- Base for the outboard bearing of a roll former's drive shaft. One a machine, 40 a year.
- Datum: x from the bearing's middle, positive toward the machine; y from the shaft's axis, along the machine; z from the floor.
- It rests on two upright 16 mm plates centred at y = ±32. Their seats are level at z = 690, from x = -48 to 30, where a step rises by 20 mm.
- The pillow block has a foot of 60 x 220 mm and two M16 bolts at y = ±85. Its shaft is at z = 872. A loose riser, faced to suit, fills the height between.
- For service, bearing and riser come off, and a chain wheel of 308 mm diameter slides outward along the shaft. Its lowest point is at z = 718, and what stays in place must be lower.
- The bearing presses down with 9.0 kN.

The pad has to give the bearing's bolts a firm thread and yet stay under the wheel when the wheel is drawn off. From the seats at 690 to the wheel at 718 there are 28 mm. A bar 25 mm thick uses nearly all of it and leaves 3 mm.

Those 25 mm give the M16 bolts about one and a half diameters of thread, so nothing has to be held underneath. They also suffice in bending: if each bolt position took half the load, 4.5 kN x 45 mm beyond the supporting plate would give 32 MPa in a section of 60 x 25.

Length and width, 220 x 60 mm, follow the pillow block's foot. With one long side against the step, the pad lies in the right place for welding.

It is bright flat bar in S235, sawn to length, drilled and tapped. The bar's own faces are flat enough as seats, because the riser is faced to the height that remains.

CAD program (OpenSCAD, mm):

```openscad
// Bearing pad. z = 0 is its underside, 690 above the floor.

$fn = 96;

PILLOW_FOOT = [60, 220];
PILLOW_BOLTS = 170;
PILLOW_BOLT = 16;
PAD_T = 25;
SIDES = [1, -1];
eps = 0.01;

module pillow_bolts() {
    for (s = SIDES)
        translate([0, s * PILLOW_BOLTS / 2, 0])
            children();
}

difference() {
    translate([-PILLOW_FOOT[0] / 2, -PILLOW_FOOT[1] / 2, 0])
        cube([PILLOW_FOOT[0], PILLOW_FOOT[1], PAD_T]);
    pillow_bolts()
        translate([0, 0, -eps])
            cylinder(d = PILLOW_BOLT, h = PAD_T + 2 * eps);
}
```
